- Backs a pressure-sensitive rubber edge along the end of a warehouse robot, and fixes it to the skirt.
- The skirt is 2 mm steel, bowed to an outside radius of 1,242 mm over 11.9° each side of the middle.
- The rubber edge is 25 high and 16 thick. It is glued on, follows the bow, and runs on straight for 18 mm at each end. It needs a smooth, unbroken bed.
- The skirt has M4 threads at ±3.5° and ±10.5°, at mid-height of the edge.
- The edge's lead passes inward at −6.8°, through a 7 mm hole with a grommet.
- In a collision the drives can push with 1.35 kN.
- Two per robot, 600 a year.

A strip 25 mm high gives the rubber its full bed. I cut it by laser from 4 mm aluminium 5052, which rolls easily to the 1,242 mm radius. The last 18 mm at each end stay straight, as the edge does.

The screw heads settle the thickness. They must lie under the glue face, and an M4 countersink is 2.25 mm deep, more than a 2 mm strip has. In 4 mm the heads sit 0.1 mm below the surface, with solid metal under them.

The holes are drilled after rolling, square to the curve, so they meet the skirt's threads and don't distort in the rolls. One plain 7 mm hole at −6.8° lets the lead through. Along the bow the rail lies flat on the skirt and passes a push straight on; its straight ends stand free.

CAD program (build123d, mm):

```python
"""Bumper rail."""

import math
from build123d import *

CLEARANCE = {3: 3.4, 4: 4.5, 5: 5.5, 6: 6.6, 8: 9, 10: 11, 12: 13.5}
SINK = {4: 9, 5: 11.2, 6: 13.5, 8: 18}  # countersinks for ISO 10642


def polar(radius, angle):
    return radius * math.cos(math.radians(angle)), radius * math.sin(math.radians(angle))


HALF_L = 343
BOW_R = 1250
BOW_Y = BOW_R - HALF_L  # centre of each bowed end, beyond the middle
SKIRT_W = 287
SKIRT_L = 335
SKIRT_R = 35
SKIRT_FLAT = 3  # between the bow and each corner
SKIRT_ANGLE = math.degrees(math.asin((SKIRT_W - SKIRT_R) / math.hypot(BOW_Y + SKIRT_L - SKIRT_R, SKIRT_FLAT)) - math.atan(SKIRT_FLAT / (BOW_Y + SKIRT_L - SKIRT_R)))
BUMPER_H = 25
BUMPER_TAIL = 18
RAIL_T = 4
RAIL_SCREW_ANGLES, RAIL_LEAD_ANGLES, RAIL_LEAD_D = (-10.5, -3.5, 3.5, 10.5), (-6.8,), 7


def on_skirt(angle, z, proud=0):
    """The plane that touches the near skirt at that angle round its bow, z outward."""
    out = Vector(*polar(1, angle - 90))
    return Plane(Vector(0, BOW_Y, z) + out * (BOW_Y + SKIRT_L + proud), Vector(0, 0, 1).cross(out), out)


def bow_band(proud, t):
    """The plan of a band that follows the near skirt's bow and runs on straight at both ends."""
    with BuildSketch() as band:
        with BuildLine():
            tips = []
            for off in (proud, proud + t):
                left, middle, right = (on_skirt(angle, 0, off) for angle in (-SKIRT_ANGLE, 0, SKIRT_ANGLE))
                ThreePointArc(left.origin, middle.origin, right.origin)
                tips.append([Line(left.origin, left.origin - left.x_dir * BUMPER_TAIL) @ 1, Line(right.origin, right.origin + right.x_dir * BUMPER_TAIL) @ 1])
            for inner, outer in zip(*tips):
                Line(inner, outer)
        make_face()
    return band.sketch


with BuildPart() as rail:
    with BuildSketch():
        add(bow_band(0, RAIL_T))
    extrude(amount=BUMPER_H / 2, both=True)
    with Locations(*[on_skirt(angle, 0, RAIL_T - 0.1) for angle in RAIL_SCREW_ANGLES]):
        CounterSinkHole(CLEARANCE[4] / 2, SINK[4] / 2, 2 * RAIL_T, 90)
    with Locations(*[on_skirt(angle, 0, RAIL_T + 1) for angle in RAIL_LEAD_ANGLES]):
        Hole(RAIL_LEAD_D / 2, 2 * RAIL_T)

result = rail.part
```
